- Carries the front idler axle of a robot's right track and slides along a rail to tension the belt.
- Datum: the axle's axis in its normal place; the rail's top face is 2 mm below it. Distances run backwards.
- Travel: 72 mm back, 15 mm forward, with positive stops.
- The rail is 60 mm wide, has corners of 4 mm radius and ends 94 mm behind the datum. Two M10 clamp bolts rise from it at 108 and 178 mm. Between them, at 143 mm, is a screw head 9.5 mm across and 2.75 high.
- The axle is 24 mm in diameter, lies across the carrier and is welded to it.
- Inner side: a cross member, level with the rail's top, begins at 198 mm. Outer side: a lug begins at 286 mm.
- A tension nut pushes on a separate ear, welded on 190 to 196 mm back on the outer side.
- The idler rollers leave 90 mm between them.
- Belt pull: 2,000 N rearwards and 1,000 N downwards, since the belt's lower run drops at 53° to the last roller. Outdoors; 30 a year.

A folded channel guides itself on the rail and needs no machining. In 4 mm S235 it is 69 mm wide outside and 61 inside, so it has 0.5 mm of play on each side of the rail.

The axle sits in a step at the nose, on the two flanges and against the front edge of the web. The web's mid-height is level with the axle's axis, so the rearward part of the belt's pull runs straight into the web. The downward part rests on the flanges and bends the channel over the rail's end, which is 109 mm behind the axle when the carrier is fully forward: 1,000 N x 109 mm = 109 N m, or under 40 MPa in the slotted section, against a yield point of 235.

One slot, 11 mm wide and 156 mm between its end centres, takes both clamp bolts and clears the screw head. Its ends meet the bolts after 87 mm of travel, so they are the stops.

The inner flange starts 124 mm behind the axle and the outer one 212 mm. Drawn fully back, they stop 2 mm short of the cross member and the lug. The longer outer flange gives the ear its place.

The part in CadQuery (millimetres):

```python
"""Right idler carrier. The channel that slides on the upper rail; the origin lies on the rail's top, 2 mm under the idler's axis.
X runs forward and Y to the inner side. Constants that end in _X, _XS or _Z are places on the robot: X from the sprocket's axis, Z from the floor."""

import cadquery as cq

TRACK_T = 8
LUG_H = 14
ROLLER_D = 130
ROLLER_Z = LUG_H + TRACK_T + ROLLER_D / 2
AXLE_D = 24
TUBE_W = 60
TUBE_H = 40
RAIL_Z = ROLLER_Z + AXLE_D / 2  # underside of the lower rail
POST_H = 48
DECK_Z = RAIL_Z + 2 * TUBE_H + POST_H  # top of the underframe
CARRIER_T, CARRIER_R, CARRIER_H = 4, 4, 40
CARRIER_W = TUBE_W + 1 + 2 * CARRIER_T
CARRIER_X, CARRIER_INNER_X = 666, 754  # rear ends of the outer and the inner flange
IDLER_X, IDLER_Z = 878, DECK_Z + CARRIER_T / 2
ADJUST = (-72, 15)  # back to slip the track's guide lugs over teeth and rollers, forward for 1% of stretch
CLAMP_XS, CLAMP_HOLE = (700, 770), 11
KEEPER_X = sum(CLAMP_XS) / 2  # an M5 screw holds the nut bar up while the clamp bolts are out


def channel(length, w, h, t, r):
    """A folded U that runs along X from the origin, its web on the XY plane and its flanges down."""
    inside = (
        cq.Workplane("YZ")
        .center(0, -h / 2)
        .rect(w - 2 * t, h)
        .extrude(length)
        .edges("|X and >Z")
        .fillet(r)
    )
    return (
        cq.Workplane("YZ")
        .center(0, t - h / 2)
        .rect(w, h)
        .extrude(length)
        .edges("|X and >Z")
        .fillet(r + t)
        .cut(inside)
    )


rear, nose, flat = CARRIER_X - IDLER_X, -AXLE_D / 2, CARRIER_W / 2 - CARRIER_T - CARRIER_R
saddle = IDLER_Z - DECK_Z - AXLE_D / 2

carrier = channel(AXLE_D / 2 - rear, CARRIER_W, CARRIER_H, CARRIER_T, CARRIER_R).translate((rear, 0, 0))

# the axle lies against the web, on the flanges' noses
carrier = carrier.cut(
    cq.Workplane("XZ")
    .moveTo(nose, saddle)
    .rect(2 * AXLE_D, 2 * AXLE_D, centered=False)
    .extrude(CARRIER_W, both=True)
)
carrier = carrier.cut(
    cq.Workplane("XZ")
    .polyline([
        (AXLE_D / 2, saddle - 8),
        (AXLE_D / 2, CARRIER_T - CARRIER_H),
        (-AXLE_D, CARRIER_T - CARRIER_H),
    ])
    .close()
    .extrude(CARRIER_W, both=True)
)

# clears the cross member
carrier = carrier.cut(
    cq.Workplane("XY", origin=(rear, flat - CARRIER_T, 0))
    .box(CARRIER_INNER_X - CARRIER_X, CARRIER_W, 3 * CARRIER_H, centered=(False, False, True))
)

# one slot for both clamp bolts and the keeper screw's head
carrier = carrier.cut(
    cq.Workplane("XY")
    .center(KEEPER_X - IDLER_X - sum(ADJUST) / 2, 0)
    .slot2D(CLAMP_XS[1] - CLAMP_XS[0] + ADJUST[1] - ADJUST[0] - 1 + CLAMP_HOLE, CLAMP_HOLE)
    .extrude(CARRIER_T)
)

result = carrier
```
